- Two of these carry the folding handle on the face of a fan tray and house the catch that holds it
- Datum: the tray's front face; "out" is towards the hand, "in" is into the tray (mm)
- Mounts through 8.2 holes in a 1 thick plate and a 2.5 strip behind it; 40 free further in
- Handle leg: rod 5 with a 2.2 cross hole, pivot axis 5 out. Its square end sweeps a radius of 3.2 round the pivot.
- The leg hangs down when folded, swings up to straight out, and must stop soon after
- Catch: a roller 5.5 across and 5.5 long, then a coil spring 5.3 across and 18 long, in line behind the pivot. The roller's outer end rests 2.5 out; the spring pushes with 67 N.
- Pull of the hand: 75 N per post
- May stand out 12 at most
- 40,000 a year

Roller and spring need a straight bore 23.5 mm deep behind the leg, and the mounting hole is the only way in. So the stud itself is hollow: M8 x 0.75, 22.5 mm long, bored 5.6, with a 1.5 mm floor. The fine thread leaves a wall of about 0.74 mm; the coarse M8 would leave 0.43.

The post is turned from 10 mm free-cutting steel bar and chromed. Its head stands 8 mm out. A 7 mm socket clears the leg's sweeping end by 0.3 mm, and its coned floor leads the roller into the bore.

A 5.4 mm slot, milled on the lower side only, lets the leg hang down. The upper rim stays whole and stops the leg about 16° past straight out.

The pivot pin is pressed through 2 mm holes in cheeks 1.5 mm thick. Hand and spring together load them with 142 N: 142 / (2 × 1.5 × 2) = 24 MPa.

CAD program (CadQuery, mm):

```python
"""Handle post. Stands on z = 0 with its stud below, which houses the detent; the slot opens toward -y."""

import math
import cadquery as cq

ROD_D = 5
POST_D = 10
POST_L = 8
POST_BORE = 7
POST_FLOOR = 1.5
POST_SLOT = 5.4
POST_CHAMFER = 0.3
PIVOT = 5
PIN_D = 2
SLOT_FLOOR = PIVOT - ROD_D / 2 - 0.05
STUD_D = 8
STUD_L = 22.5
STUD_CHAMFER = 0.5
ROLLER = 5.5
DETENT_BORE = 5.6
COIL_FITTED = 18
ROLLER_BACK = PIVOT - ROD_D / 2 - ROLLER
COIL_SEAT = ROLLER_BACK - COIL_FITTED
SOCKET_POINT = 118  # the socket's drilled floor leads the roller into its bore
SOCKET_SLOPE = 1 / math.tan(math.radians(SOCKET_POINT / 2))

post = (
    cq.Workplane("XZ")
    .polyline([
        (0, -STUD_L), (STUD_D / 2 - STUD_CHAMFER, -STUD_L), (STUD_D / 2, STUD_CHAMFER - STUD_L), (STUD_D / 2, 0),
        (POST_D / 2, 0), (POST_D / 2, POST_L - POST_CHAMFER), (POST_D / 2 - POST_CHAMFER, POST_L),
        (POST_BORE / 2, POST_L), (POST_BORE / 2, POST_FLOOR),
        (DETENT_BORE / 2, POST_FLOOR - SOCKET_SLOPE * (POST_BORE - DETENT_BORE) / 2),
        (DETENT_BORE / 2, COIL_SEAT), (0, COIL_SEAT),
    ])
    .close()
    .revolve(360, (0, 0), (0, 1))
)
slot = (
    cq.Workplane("XY", origin=(0, -POST_D / 2, SLOT_FLOOR))
    .box(POST_SLOT, POST_D, POST_L, centered=(True, True, False))
)
pin = cq.Workplane("YZ", origin=(0, 0, PIVOT)).circle(PIN_D / 2).extrude(POST_D, both=True)

result = post.cut(slot).cut(pin)
```
